One motor drives both front wheels of a rail car through a cross shaft in two halves. This is the half without the gearbox. All positions are measured outward from the car's middle.

- A rigid coupling, bore 40 H7, covers it up to 62. Torque enters by a parallel key 12 x 8 x 40 centred at 41. The other half needs the space up to the middle.
- Two ball bearings of bore 40 have inner rings at 757 to 806 and 964 to 1,013. Their centres are 196 apart.
- Midway between them, at 885, a cone locking bush of bore 40 grips the shaft and holds the wheel. The wheel slides on from the outer end.
- The wheel carries 8 kN while it turns and up to 11 kN at a standstill. The drive's peak is 310 N m, in both directions.
- The frame stands at 1,220.
- Six a year.

Every neighbour has a bore of 40, so the shaft can be one plain diameter from end to end. I saw it from ground 42CrMo4 bar, 40 h6, and nothing has to be turned down. It is 1,000 long, from 15 to 1,015, which just covers the outer bearing's ring.

Bending under the wheel is 8,000 x 196 / 4 = 392 N m, or 62 MPa, and it reverses with every turn. The peak torque adds 25 MPa of shear. At a standstill the bending reaches 86 MPa. Alloy steel leaves room for all of it.

The single keyway is 40 long and 5 deep. It lies at the coupling end, far from the wheel's bending. There is no key or shoulder at the wheel, because the locking bush grips a smooth shaft and lets the wheel be set anywhere along it. Both ends have 0.6 chamfers, so bearings and wheel start easily.

CAD program (build123d, mm):

```python
"""Left drive shaft. The origin is on the axle in the car's middle, and outward is -x."""

from collections import namedtuple
from build123d import *

AXLE_D = 40
SHAFT_CHAMFER = 0.6
HALF_SHAFT_X = 15
HALF_SHAFT_L = 1000
COUPLING_KEY_X = 41
Key = namedtuple("Key", "w h length sunk hub")  # DIN 6885 A; depth in the shaft and in the hub
COUPLING_KEY = Key(12, 8, 40, 5, 3.3)
X = Vector(1, 0, 0)
UP = (Align.CENTER, Align.CENTER, Align.MIN)


def rod(at, along, d, length, mode=Mode.ADD):
    with Locations(Plane(at, z_dir=along)):
        Cylinder(d / 2, length, align=UP, mode=mode)


def keyseat(plane, key):
    with BuildSketch(plane) as outline:
        SlotOverall(key.length, key.w)
    return outline.sketch


LEFT_KEYWAYS = [(-COUPLING_KEY_X, COUPLING_KEY)]
start = -HALF_SHAFT_X - HALF_SHAFT_L
length = HALF_SHAFT_L
keyways = LEFT_KEYWAYS

with BuildPart() as shaft:
    rod((start, 0, 0), X, AXLE_D, length)
    chamfer(shaft.edges().filter_by(GeomType.CIRCLE), SHAFT_CHAMFER)
    for x, key in keyways:
        extrude(keyseat(Plane((x, 0, AXLE_D / 2)), key), -key.sunk, mode=Mode.SUBTRACT)

result = shaft.part
```
